This piece links the deck hinge of a folding children's scooter to its 34 mm head tube of mild steel; sizes run from the hinge's pivot. The steering axis crosses the piece's centre line 138 mm up, leaning back from it by 46.5 degrees, and the piece turns on an 11.9 mm sleeve between cheeks 26 mm apart, 15 mm above the deck, from 40 degrees forward of upright to 43.5 degrees back. A 6 mm lock shaft crosses it 46.5 mm up and must be free to sink 1.5 mm and rise 9.5 mm, together with a release 10 mm wide that spans 33 to 52 mm up and comes out at the back, and a 15 mm spring runs inside from release to sleeve; a pull on the handlebar loads it with 141 Nm, outdoors, and we need 60,000 a year.

A spring inside and a bending load both ask for a tube. Stock 38.1 x 25.4 x 2 mm in mild steel fits the 26 mm gap with 0.3 mm a side, and welds easily to the head tube, for which its top is coped at 34 mm.

The shaft's slots are 6.1 mm wide and point at the pivot, so the hinge's load comes square on their flanks. Their upper ends stop the lift at 9.5 mm. Behind, a window 10.5 mm wide and 33.5 mm high passes the release and its travel. Even if only the two side walls carry the load, 141 Nm gives 146 MPa, against 235.

The foot has a 12 mm bore. A square-cut end would reach 23 mm from the pivot and strike the deck, so the nose is rounded to 13.5 mm with flanks at 45 degrees, which clear it in both places. A 19 mm arch opens the front wall there.

The model, in FreeCAD:

```python
"""Neck."""

import math
import FreeCAD as App
import Part
from FreeCAD import Vector

WHEEL_D = 120
AXLE_Z = WHEEL_D / 2
PIVOT_Y, PIVOT_Z, NECK_ANGLE, RAKE = 126, 89, 50, 6.5
NECK_W, NECK_H, NECK_CORNER = 25.4, 38.1, 3  # 1 x 1 1/2 in tube
NECK_L, ARCH_W, ARCH_TOP = 153, 19, 21
NECK_WALL, NECK_NOSE, LOCK_LIFT = 2, 13.5, 9.5
PIVOT_HOLE, HINGE_PLAY = 12, 0.1
SHAFT_D, LOCK_R = 6, 46.5
NOTCH_WEAR = 1.5
SLOT_W, SLOT_Z0, SLOT_Z1 = SHAFT_D + HINGE_PLAY, LOCK_R - NOTCH_WEAR, LOCK_R + LOCK_LIFT - HINGE_PLAY / 2
GUIDE_W = 10
GUIDE_R = 5.5
EYE_Z = 37.5
EYE_R = 4.5
WINDOW_W, WINDOW_R, WINDOW_Z0, WINDOW_Z1 = GUIDE_W + 0.5, 3, EYE_Z - EYE_R - 2, LOCK_R + GUIDE_R + LOCK_LIFT + 3
FORK_OFFSET = 22
FORK_H = 70
HEAD_D = 34
X, Y, Z = Vector(1, 0, 0), Vector(0, 1, 0), Vector(0, 0, 1)
STEER = App.Placement(Vector(0, 0, AXLE_Z), App.Rotation(X, -RAKE)) * App.Placement(
    Vector(0, FORK_OFFSET, FORK_H), App.Rotation()
)
NECK = App.Placement(Vector(0, PIVOT_Y, PIVOT_Z), App.Rotation(X, 90 - NECK_ANGLE))
HEAD_IN_NECK = NECK.inverse() * STEER


def round_edges(box, axis, radius):
    """Fillet the edges of a box that run along axis."""
    edges = [e for e in box.Edges if e.tangentAt(e.FirstParameter).cross(axis).Length < 1e-6]
    return box.makeFillet(radius, edges)


def slot(a, b, radius, depth):
    """Slot with its end arcs centred on a and b, extruded by the vector depth."""
    along = (b - a).normalize() * radius
    across = along.cross(depth).normalize() * radius
    wire = Part.Wire([
        Part.LineSegment(a + across, b + across).toShape(),
        Part.Arc(b + across, b + along, b - across).toShape(),
        Part.LineSegment(b - across, a - across).toShape(),
        Part.Arc(a - across, a - along, a + across).toShape(),
    ])
    return Part.Face(wire).extrude(depth)


# the tube starts at the tip, below the round nose
tip = -NECK_NOSE * math.sqrt(2)
length = NECK_L - NECK_NOSE - tip
bore_w, bore_h = NECK_W - 2 * NECK_WALL, NECK_H - 2 * NECK_WALL
bore = Part.makeBox(bore_w, bore_h, length, Vector(-bore_w / 2, -bore_h / 2, tip))
bore = round_edges(bore, Z, NECK_CORNER - NECK_WALL)
tube = Part.makeBox(NECK_W, NECK_H, length, Vector(-NECK_W / 2, -NECK_H / 2, tip))
tube = round_edges(tube, Z, NECK_CORNER).cut(bore)

top_left = Vector(-NECK_W, -200, 200 + tip)
nose_left = Vector(-NECK_W, tip / 2, tip / 2)
nose_right = Vector(-NECK_W, -tip / 2, tip / 2)
top_right = Vector(-NECK_W, 200, 200 + tip)
outline = Part.Wire([
    Part.LineSegment(top_left, nose_left).toShape(),
    Part.Arc(nose_left, Vector(-NECK_W, 0, -NECK_NOSE), nose_right).toShape(),
    Part.LineSegment(nose_right, top_right).toShape(),
    Part.LineSegment(top_right, top_left).toShape(),
])
side = Part.Face(outline).extrude(X * (2 * NECK_W))
pivot = Part.makeCylinder(PIVOT_HOLE / 2, 2 * NECK_W, Vector(-NECK_W, 0, 0), X)
lock = slot(Vector(-NECK_W, 0, SLOT_Z0), Vector(-NECK_W, 0, SLOT_Z1), SLOT_W / 2, X * (2 * NECK_W))

arch_z = ARCH_TOP - ARCH_W / 2
arch = slot(Vector(0, 0, -arch_z), Vector(0, 0, arch_z), ARCH_W / 2, Y * -NECK_H)

# window for the trigger
window = Part.makeBox(WINDOW_W, NECK_H, WINDOW_Z1 - WINDOW_Z0, Vector(-WINDOW_W / 2, 0, WINDOW_Z0))
window = round_edges(window, Y, WINDOW_R)

head = slot(Vector(0, -2 * 30, -200), Vector(0, 0, -200), HEAD_D / 2, Z * 400)
head.Placement = HEAD_IN_NECK

neck = tube.common(side).cut(pivot).cut(lock).cut(arch).cut(window).cut(head)

result = neck
Part.show(result)
```
